- Passes the push of a Tr8 x 4 lead screw to a moving machine table; 5,000 a year.
- Datum: the table's underside. The screw's axis is 23 mm below it, and fixed frame members pass 43 mm below it.
- A table slot runs across the screw: mouth 8.2 mm, lips 3.3 mm, for M5 nuts.
- Two brass nuts: flange 22 x 3.5 mm with 13 mm flats, body 10.2 mm, 10 mm nose, 1.5 mm tail. Their flanges stand 32 mm apart.
- The drive nut hangs on two M3 shoulder screws, 16 mm apart, with shoulders 4 mm across and 4 mm long.
- A spring, 12.6 mm across, 30 mm free and 14.5 mm fitted, pushes the second nut towards the first with 25 N.
- Both nuts must float 0.5 mm sideways each way without turning.
- Thrust: 20 N in use, 135 N at stall.
- The nuts and their spring go in before the screw.

Everything has to drop in before the screw does, so I make a pocket that opens downward, away from the table. Flange, spacing and fitted spring add up to 3.5 + 32 + 14.5 = 50 mm. With two end walls of about 4 mm the piece is 58 mm long. It is 36 mm high, which leaves 7 mm over the frame.

The pocket is 14 mm wide for the 13 mm flats: that gives the float and still keys the second nut. The drive nut's wall is 3.9 mm thick, so the 4 mm shoulders tighten on brass and leave the nut free. Its openings, 11.2 mm round and 5 mm slotted, give the same 0.5 mm.

Two keys, 16 mm long and 2.5 mm high, fit the table slot with 0.15 mm of play. At stall one of them bears 135/40 = 3.4 MPa, so the thrust doesn't depend on screw friction. Glass-filled nylon, moulded, suits these small loaded faces. The room under the pocket's floor is cored from both ends.

The part in CadQuery (millimetres):

```python
"""Nut seat. Carries the lead screw's two nuts under the table.
z = 0 is the table's underside, and +Z points down, away from the table; the screw runs along Y"""

import math
import cadquery as cq

M5_CLEAR = 5.5
DRAFT = 0.5
SCREW_LEAD = 4
NUT_D = 10.2
NUT_FLANGE = 22
NUT_FLATS = 13
NUT_T = 3.5
NUT_PCD = 16
SHOULDER_D = 4
SHOULDER_L = 4
NUT_FLOAT, NUT_END_PLAY = 0.5, 0.1  # each way across the screw; under the shoulder screws' heads
NUT_WALL, NUT_KEY, NUT_FLOOR = SHOULDER_L - NUT_END_PLAY, NUT_FLATS / 2 + NUT_FLOAT, -NUT_FLANGE / 2 - NUT_FLOAT
NUT_SPAN = 8 * SCREW_LEAD  # from the drive nut to the sprung nut, between like faces
SPRING_D = 12.6
SPRING_FITTED = 14.5
NUT_POCKET_L = NUT_T + NUT_SPAN + SPRING_FITTED
WALL = 2.5
TABLE_SLOT = 8.2
SLIDER_H = 23
SLIDER_W = 50
SLIDER_FOOT = 4
SLIDER_HOLES = 39
SEAT_L, SEAT_W, SEAT_MOUTH, SEAT_LAND = 58, 20, 13, 2.5  # nut seat; its mouth lies so far past the screw's axis
SEAT_H = SLIDER_H + SEAT_MOUTH
SEAT_KEY, SEAT_KEY_PLAY = (16, 2.4, 2.5), 0.15  # length, width and height of its keys
SCREW_HOLE = 9.5
SIDES = (-1, 1)


def lean(depth, angle=DRAFT):
    return depth * math.tan(math.radians(angle))


def mirrored(half):
    """The points of a right half, followed by their mirror image."""
    return [*half, *((-x, y) for x, y in reversed(half) if x)]


def cone(d, z0, z1, angle=DRAFT):
    """The half section of a cored hole or a boss: d across at z0, narrowing toward z1."""
    return [(0, z0), (d / 2, z0), (d / 2 - lean(abs(z1 - z0), angle), z1), (0, z1)]


SEAT_WALL = (0, NUT_WALL - SEAT_L / 2, SLIDER_H)  # where the screw's axis meets the drive nut's wall


def nut_opening():
    """Cores the drive nut's wall. The nut's tail and its screws' shoulders float in it; its slot keeps the nut from turning"""
    depth = NUT_WALL + 1  # runs out past the end face
    slot_w = SHOULDER_D + 2 * NUT_FLOAT
    tail = cq.Workplane("XZ", origin=SEAT_WALL).circle(NUT_D / 2 + NUT_FLOAT).extrude(depth, taper=-1)
    slot = cq.Workplane("XZ", origin=SEAT_WALL).slot2D(NUT_PCD + slot_w, slot_w, 90).extrude(depth, taper=-1)
    return tail.union(slot)


def nut_pocket(mouth):
    """The room in which two nuts float, open toward +Z, and long enough for them with their spring free.
    The drive nut's wall stays square, the sides key the sprung nut, and the far wall seats the spring"""
    floor, key = NUT_FLOOR, NUT_KEY + lean(mouth - NUT_FLOOR)
    far = lambda x: NUT_POCKET_L + lean(x + SPRING_D / 2, 2 * DRAFT)
    across = (
        cq.Workplane("XZ", origin=SEAT_WALL)
        .polyline(mirrored([(NUT_KEY, floor), (key, mouth)])).close()
        .extrude(-far(mouth))
    )
    along = (
        cq.Workplane("YZ", origin=SEAT_WALL)
        .polyline([(0, floor), (0, mouth), (far(mouth), mouth), (far(floor), floor)]).close()
        .extrude(NUT_FLATS, both=True)
    )
    return across.intersect(along)


def seat_relief():
    """Drafts the drive nut's wall between two square lands, on which the flange slides"""
    wedge = [(1, NUT_FLOOR), (0, NUT_FLOOR), (-lean(SEAT_MOUTH - NUT_FLOOR, 2 * DRAFT), SEAT_MOUTH), (1, SEAT_MOUTH)]
    return cq.Workplane("YZ", origin=SEAT_WALL).polyline(wedge).close().extrude(NUT_KEY - SEAT_LAND, both=True)


part = (
    cq.Workplane("XZ")
    .polyline(mirrored([
        (SLIDER_W / 2, 0),
        (SLIDER_W / 2 - lean(SLIDER_FOOT, 1), SLIDER_FOOT),
        (SEAT_W / 2, SLIDER_FOOT),
        (SEAT_W / 2 - lean(SEAT_H - SLIDER_FOOT), SEAT_H),
    ])).close()
    .extrude(SEAT_L / 2, both=True)
    .edges("|Y and >Z").fillet(1)
)

under_top = SLIDER_H + NUT_FLOOR - WALL
under_floor = cq.Sketch().rect(SEAT_W - 2 * WALL, under_top - SLIDER_FOOT).vertices().fillet(1)
under_pocket = (
    cq.Workplane("XZ", origin=(0, SEAT_L / 2, (SLIDER_FOOT + under_top) / 2))
    .placeSketch(under_floor)
    .extrude((SEAT_L - WALL) / 2, taper=DRAFT)
)
for turn in (0, 180):
    part = part.cut(under_pocket.rotate((0, 0, 0), (0, 0, 1), turn))

part = part.cut(nut_pocket(SEAT_MOUTH)).cut(seat_relief()).cut(nut_opening())

screw_hole = (
    cq.Workplane("XY", origin=(0, 0, SLIDER_H))
    .polyline(cone(SCREW_HOLE, SEAT_L / 2, SEAT_L / 2 - 2 * WALL)).close()
    .revolve(360, (0, 0), (0, 1))
)
part = part.cut(screw_hole)

# Cored holes for M5 screws, wider toward the heads.
foot_hole = cq.Workplane("XZ").polyline(cone(M5_CLEAR, 0, SLIDER_FOOT, -1)).close().revolve(360, (0, 0), (0, 1))
for s in SIDES:
    part = part.cut(foot_hole.translate((s * SLIDER_HOLES / 2, 0, 0)))

# two keys lie in the slot's mouth, and hand the thrust to the table
key_y = (TABLE_SLOT - SEAT_KEY_PLAY - SEAT_KEY[1]) / 2
keys = (
    cq.Workplane(cq.Plane(origin=(0, 0, 0), xDir=(1, 0, 0), normal=(0, 0, -1)))
    .pushPoints([(0, s * key_y) for s in SIDES])
    .rect(*SEAT_KEY[:2])
    .extrude(SEAT_KEY[2], taper=1)
)

result = part.union(keys)
```
